Three joints of a feeding robot, its elbow, wrist and hand, turn on this driven, hollow spindle, so 180 are needed a year. From the face that is bolted to the next link, by four M3 screws on a 28 mm circle, a 3 mm dowel at 14 mm radius and a 17 mm hole at least 3.5 mm deep, the housing begins 6 mm up and holds two bearings of 17 mm bore and 5 mm width, with inner rings 19.9 mm across and outer faces 15 mm apart; a 17-tooth pinion of module 0.8 runs 28.4 mm from the axis. The worst joint sees 3 N m of torque and 4 N m of tilting, leads up to 6 mm thick pass through, and 2.5 mm stop pins and a 3 mm magnet must sit at 17.8 mm radius.

I make wheel and spindle in one piece, since a separate wheel would need its own fastening in 6 mm of height. The centre distance gives the teeth: 2 × 28.4/0.8 − 17 = 54.

The piece is turned from tempered 42CrMo4 and then hobbed. The tooth force is 3/0.0216 = 140 N on a 5 mm face, which suits this steel. Phosphating holds the grease.

Above the wheel a 19.5 mm shoulder, 1 mm high, meets the bearing's inner ring only and keeps the teeth off the housing. The 17 mm shaft follows, with a circlip groove behind the far bearing. The bearings' centres are 10 mm apart, so 4 N m loads each with 400 N.

A 12 mm bore leaves room round the leads for a soft bush. Below the wheel a 16.98 mm spigot, 3 mm long, centres the spindle. Three stop-pin holes serve all three joints, as each uses two of them, so one part does for all.

The model, in CadQuery:

```python
"""Gear spindle. Wheel and hollow spindle in one; z = 0 is the face that is screwed down, and a dowel clocks it."""

from math import acos, cos, degrees, pi, radians, sin, tan
import cadquery as cq

BEARINGS = {6802: (15, 24, 5, 17.9), 6803: (17, 26, 5, 19.9), 6805: (25, 37, 7, 28.8)}  # bore, outside, width, inner ring
CIRCLIPS = {15: (14.3, 1, 2.2), 17: (16.2, 1, 2.3), 25: (23.9, 1.2, 3)}  # DIN 471: groove, thickness, width
END_PLAY = 0.1
LEAD_IN = 0.4
SLIP = 0.02
GLUE_GAP = 0.1
PIN_GRIP = 0.02
MAGNET_D = 3
MAGNET_L = 2
BACKLASH = 0.05  # off each tooth
SMALL_MODULE = 0.8
SPINDLE_TEETH = 54
SMALL_FACE = 5
GEAR_GAP = 1
SPINDLE_BORE, SPINDLE_SHOULDER, SPINDLE_SPIGOT_L, SPINDLE_END, SPINDLE_PCD = 12, 19.5, 3, 24, 28
SPINDLE_DOWEL = (0, SPINDLE_PCD / 2)
STOP_R = 17.8
STOP_D = 2.5
ELBOW_STOPS = (244, 349)
WRIST_STOPS = (349, 17)
MAGNET_WAY = 180
JOINT_H = 15
PLATE_RISE = SMALL_FACE + GEAR_GAP


def polar(radius, angle):
    return radius * cos(radians(angle)), radius * sin(radians(angle))


def cross(pcd, start=45):
    """Four places on a pitch circle."""
    return [polar(pcd / 2, start + 90 * k) for k in range(4)]


def disc(d, z0, z1):
    return cq.Workplane("XY", origin=(0, 0, z0)).circle(d / 2).extrude(z1 - z0)


def drilled(d, depth):
    """A blind hole down from the origin, with the drill's point."""
    point = d / 2 / tan(radians(59))
    return (
        cq.Workplane("XZ")
        .polyline([(0, 0), (d / 2, 0), (d / 2, -depth), (0, -depth - point)])
        .close()
        .revolve(360, (0, 0), (0, 1))
    )


def circlip_groove(shaft, z, way):
    """The DIN 471 groove that begins at a bearing's face at z, END_PLAY wider than the circlip."""
    groove, thickness, _ = CIRCLIPS[shaft]
    z0, z1 = sorted((z, z + way * (thickness + END_PLAY)))
    return disc(shaft + 1, z0, z1).cut(disc(groove, z0, z1))


def gear_outline(module, teeth):
    """An involute spur gear, 20 degrees, with a tooth on +x."""
    pitch = module * teeth / 2
    base, root, tip = pitch * cos(radians(20)), pitch - 1.25 * module, pitch + module
    middle = (root + tip) / 2

    def involute(r):
        return tan(acos(base / r)) - acos(base / r)

    def half(r):
        return degrees((pi * module / 2 - BACKLASH) / (2 * pitch) + involute(pitch) - involute(r))

    def point(r, side, turn):
        return polar(r, 360 * turn / teeth + side * half(r))

    outline = cq.Workplane("XY").moveTo(*point(root, -1, 0))
    for k in range(teeth):
        if k > 0:
            outline = outline.lineTo(*point(root, -1, k))
        outline = (
            outline.threePointArc(point(middle, -1, k), point(tip, -1, k))
            .threePointArc(point(tip, 0, k), point(tip, 1, k))
            .threePointArc(point(middle, 1, k), point(root, 1, k))
        )
    return outline.close()


bore = BEARINGS[6803][0]
spindle = (
    gear_outline(SMALL_MODULE, SPINDLE_TEETH)
    .extrude(SMALL_FACE)
    .union(disc(bore - SLIP, -SPINDLE_SPIGOT_L, 0))
    .union(disc(SPINDLE_SHOULDER, SMALL_FACE, PLATE_RISE))
    .union(disc(bore, PLATE_RISE, SPINDLE_END))
    .cut(circlip_groove(bore, PLATE_RISE + JOINT_H, 1))
    .cut(disc(SPINDLE_BORE, -SPINDLE_SPIGOT_L, SPINDLE_END))
)
spindle = spindle.faces("<Z or >Z").edges().chamfer(LEAD_IN)
spindle = (
    spindle.copyWorkplane(cq.Workplane("XY", origin=(0, 0, SPINDLE_END)))
    .pushPoints(cross(SPINDLE_PCD))
    .hole(3)
    .pushPoints([SPINDLE_DOWEL])
    .hole(3 - PIN_GRIP)
    .pushPoints([polar(STOP_R, way) for way in sorted({*ELBOW_STOPS, *WRIST_STOPS})])
    .hole(STOP_D - PIN_GRIP)
    .cut(drilled(MAGNET_D + GLUE_GAP, MAGNET_L).translate((*polar(STOP_R, MAGNET_WAY), SMALL_FACE)))
)

result = spindle
```
